This single-use plate holds 96 PCR samples in a thermal cycler's block while a heated lid presses on their closures. Heights are from the level where the pocket cones measure 6.0 mm.

- Pockets: 8 × 12 at 9 mm pitch, 17° included; mouths 5.6 to 6.4 mm; floors at -12.5 mm or lower.
- Recess: 132 × 81 mm.
- Sealing faces: between +8.9 and +11.1 mm, for film or caps.
- Cap plugs: 2.5 mm long, 5.65 mm bead, squeezed 0.05 to 0.25 mm on diameter; push up to 60 N each.
- Lid: 300 N in all, at 105 °C.
- Lifted out by both ends, 21.5 N each.
- At least 0.2 mL a well under the plug; wall delay 1 s at most.
- Scissors can divide it; orientation can be felt; writing space 35 × 3 mm.
- -20 °C storage, 121 °C autoclave, ethanol, bleach; no contamination of samples.
- 16 g at most; 1,000,000 a year.

Medical polypropylene survives the autoclave and fills thin sections, so deck and wells are one injection moulding.

The cones match the pockets, with 0.25 mm walls: 0.25² / 0.1 gives about 0.6 s of delay. Their tips end 11 mm below the datum, clear of the pocket floors. Necks carry the sealing lands to +9.7 mm and bring the capacity under a plug to 0.30 mL.

The tips have a 0.2 mm floor and a 1.0 mm flat, and are 0.29 mm thick at most, which delays heat by 0.8 s. With a 0.3 mm floor and a 1.2 mm flat they would be 0.41 mm thick round the flat, and the 1.7 s of delay would miss the limit by 0.7 s.

Each mouth has a raised rim, so film presses on a narrow ring. The 5.5 mm bore squeezes the cap bead by 0.15 mm. It has no draft over the seat, because draft would use up the tolerance.

The 0.8 mm deck can be cut between wells. Its end margins should yield near 27 N, against 21.5 N under film; this needs a test. Caps pushed in on the block wedge the cones too tightly for these margins. At 60 N a cap and a friction of 0.2, each cone clings by about 9 N, or 830 N over the plate. Caps must therefore go in beforehand, on a rack with 7.2 mm holes that bears the deck and leaves the cones free. One cut corner marks H12, and a raised panel of 44 × 4 mm takes writing.

Each round tip has a 1.0 mm flat for its own gate, so melt rises evenly round the core pin.

The part in build123d (millimetres):

```python
"""Plate, with its tips at z = 0; the brief's datum is at z = 11."""

from math import cos, radians, tan
from build123d import *

PITCH = 9
COLUMNS, ROWS = 12, 8
LENGTH, WIDTH = 120, 73
HEIGHT = 20.7
DECK_T = 0.8
CORNER_R = 4
CORNER_CUT = 5  # marks H12
PANEL_L, PANEL_W, PANEL_INSET = 44, 4, 0.5  # matt writing panel beside column 12
PANEL_H = 0.1
COLLAR_D, RIM_D = 8.4, 7.1
COLLAR_H, RIM_H = 0.1, 0.4
FLANK, RIM_FLANK = 30, 5  # draft of collar and panel, and of the rim
BORE_D = 5.5  # seat of a 0.2 mL strip cap; its hollow plug is taken to have a sealing bead of 5.65
SEAT_DEPTH = 2.5  # the bore is straight as deep as the plug goes
LEAD_IN, LEAD_ANGLE = 0.7, 15  # for caps and pipette tips
SHOULDER_D, CONE_L, CONE_ANGLE = 6, 11, 17
NECK_D = 6.4  # under the deck
TIP_H, TIP_FLAT_D = 1.2, 1  # round tip, with a small flat in its middle for the well's gate
CONE_WALL = 0.25
FLOOR_T = 0.2  # over the gate; it thickens round the flat, where the melt spreads
DRAFT = 1  # bore below the seat
ROOT_R = 0.3  # blend from neck to deck
COLLAR_TOP = HEIGHT - RIM_H
DECK_TOP = COLLAR_TOP - COLLAR_H
DECK_Z = DECK_TOP - DECK_T


def slope(angle):
    return tan(radians(angle))


def cone_r(z):
    """Outside radius of a well's cone at height z."""
    return SHOULDER_D / 2 - (CONE_L - z) * slope(CONE_ANGLE / 2)


def well_body():
    """The solid outside of one well, standing on its tip: rim, collar, neck and cone."""
    rim, collar, shoulder = RIM_D / 2, COLLAR_D / 2, SHOULDER_D / 2
    flat, root = (TIP_FLAT_D / 2, 0), (NECK_D / 2, DECK_Z)
    with BuildPart() as body:
        with BuildSketch(Plane.XZ) as section:
            with BuildLine():
                side = Polyline(flat, (0, 0), (0, HEIGHT),
                                (rim - RIM_H * slope(RIM_FLANK), HEIGHT), (rim, COLLAR_TOP),
                                (collar - COLLAR_H * slope(FLANK), COLLAR_TOP), (collar, DECK_TOP),
                                (collar, DECK_Z), root, (shoulder, CONE_L), (cone_r(TIP_H), TIP_H))
                TangentArc(side @ 1, flat, tangent=side % 1)
            make_face()
            fillet(section.vertices().sort_by_distance(root)[0], ROOT_R)
        revolve(axis=Axis.Z)
    return body.part


def well_bore():
    """The room in one well: lead-in, cap seat, drafted bore, cone and round floor."""
    bore, seat_z = BORE_D / 2, HEIGHT - SEAT_DEPTH
    lean = radians(CONE_ANGLE / 2)
    wall = CONE_WALL / cos(lean)
    floor = (0, FLOOR_T)
    # The inner cone runs from the ball of the floor up to the drafted bore.
    foot_z = FLOOR_T + (cone_r(FLOOR_T) - wall) * cos(lean)
    knee_z = (bore - seat_z * slope(DRAFT) - cone_r(0) + wall) / (tan(lean) - slope(DRAFT))
    with BuildPart() as room:
        with BuildSketch(Plane.XZ):
            with BuildLine():
                side = Polyline(floor, (0, HEIGHT), (bore + LEAD_IN * slope(LEAD_ANGLE), HEIGHT),
                                (bore, HEIGHT - LEAD_IN), (bore, seat_z),
                                (cone_r(knee_z) - wall, knee_z), (cone_r(foot_z) - wall, foot_z))
                TangentArc(side @ 1, floor, tangent=side % 1)
            make_face()
        revolve(axis=Axis.Z)
    return room.part


body, bore = well_body(), well_bore()
with BuildPart() as plate:
    # Deck, with one cut corner and three round ones
    with BuildSketch(Plane.XY.offset(DECK_Z)) as outline:
        Rectangle(LENGTH, WIDTH)
        h12, *others = outline.vertices().sort_by_distance((LENGTH / 2, -WIDTH / 2))
        fillet(others, CORNER_R)
        chamfer(outline.vertices().sort_by_distance(h12)[0], CORNER_CUT)
    extrude(amount=DECK_T)
    # Writing panel
    with BuildSketch(Plane.XY.offset(DECK_TOP)):
        with Locations((LENGTH / 2 - PANEL_INSET - PANEL_W / 2, 0)):
            Rectangle(PANEL_W, PANEL_L)
    extrude(amount=PANEL_H, taper=FLANK)
    # Wells
    with GridLocations(PITCH, PITCH, COLUMNS, ROWS):
        add(body)
        add(bore, mode=Mode.SUBTRACT)

result = plate.part
```
